Something has to shut the rear end of a 25 mm pneumatic cylinder, in very little length. Measure from the body's rear face.

The bore starts with a 26 mm seat, 4 mm deep, then narrows through a 30° cone to 25 mm. A circlip holds the closure, with its inner face 3.0 mm deep. An O-ring, 22 mm bore and 1.5 mm cord, must seal in the 25 mm part. A 4.2 mm air hole crosses the bore, centred 10 mm deep, and must stay open; the piston's rear face stops 11 mm deep.

Working pressure is 7 bar and proof pressure 10.5 bar, which pushes outwards with 515 N. The air is dry. There are two on each slide: 2,400 a year.

Between the circlip at 3.0 mm and the edge of the air hole at 7.9 mm there are 4.9 mm. The cap uses 4.7 of them and so leaves the hole free and the piston 3.3 mm away.

It is a turned disc of 6061-T6, tumbled and anodised. The 25.9 mm flange is only 0.9 mm long and ends 0.1 mm before the seat, so that the circlip snaps in without force. A cone follows that matches the one in the body, then a 24.9 mm pilot.

The O-ring groove starts right behind the cone, 4.9 mm deep in the body, and so lies fully in the 25 mm bore. Its 22.6 mm root leaves 1.2 mm for the 1.5 mm cord.

The outer face has a dish, 12 mm wide and 1.5 deep. The 3.2 mm left there bend at about 1.24 × 1.05 × 12.5² / 3.2² = 20 MPa under proof pressure, which is low for this alloy.

CAD program (CadQuery, mm):

```python
"""Rear cap. Origin: the outer face, on which the circlip bears. Flange, cone, and a pilot with the O-ring."""

import math
import cadquery as cq

BREAK = 0.3  # broken edges and mouths
BORE = 25
SEAT_D = 26
REAR_SEAT = 4
LEAD_ANGLE = 30  # cone from seat to bore: leads the seals in and stops the caps
LEAD_L = (SEAT_D - BORE) / 2 / math.tan(math.radians(LEAD_ANGLE))
CLIP_T = 1.2
REAR_CLIP = 1.8
CAP_D, PILOT_D, CAP_PLAY = 25.9, 24.9, 0.1  # the flanges end CAP_PLAY before their seats do, so that the circlips go in
CAP_L, CAP_DISH_D, CAP_DISH = 4.7, 12, 1.5
COVER_GROOVE_D = 22.6
COVER_GROOVE_W = 2
CAP_GROOVE_AT = 1.9
CAP_X = REAR_CLIP + CLIP_T
CAP_FLANGE_L = REAR_SEAT - CAP_X - CAP_PLAY


def ring_groove(outside_d, root_d, start, width):
    return [(outside_d / 2, start), (root_d / 2, start), (root_d / 2, start + width), (outside_d / 2, start + width)]


def o_ring_groove(at):
    return ring_groove(PILOT_D, COVER_GROOVE_D, at, COVER_GROOVE_W)


r, pilot = CAP_D / 2, PILOT_D / 2
cap = (
    cq.Workplane("XZ")
    .polyline([(0, 0), (r, 0), (r, CAP_FLANGE_L), (pilot, CAP_FLANGE_L + LEAD_L), *o_ring_groove(CAP_GROOVE_AT),
               (pilot, CAP_L - BREAK), (pilot - BREAK, CAP_L), (0, CAP_L)])
    .close()
    .revolve(360, (0, 0), (0, 1))
    .faces("<Z")
    .workplane(origin=(0, 0, 0))
    .hole(CAP_DISH_D, CAP_DISH)
)

result = cap
```
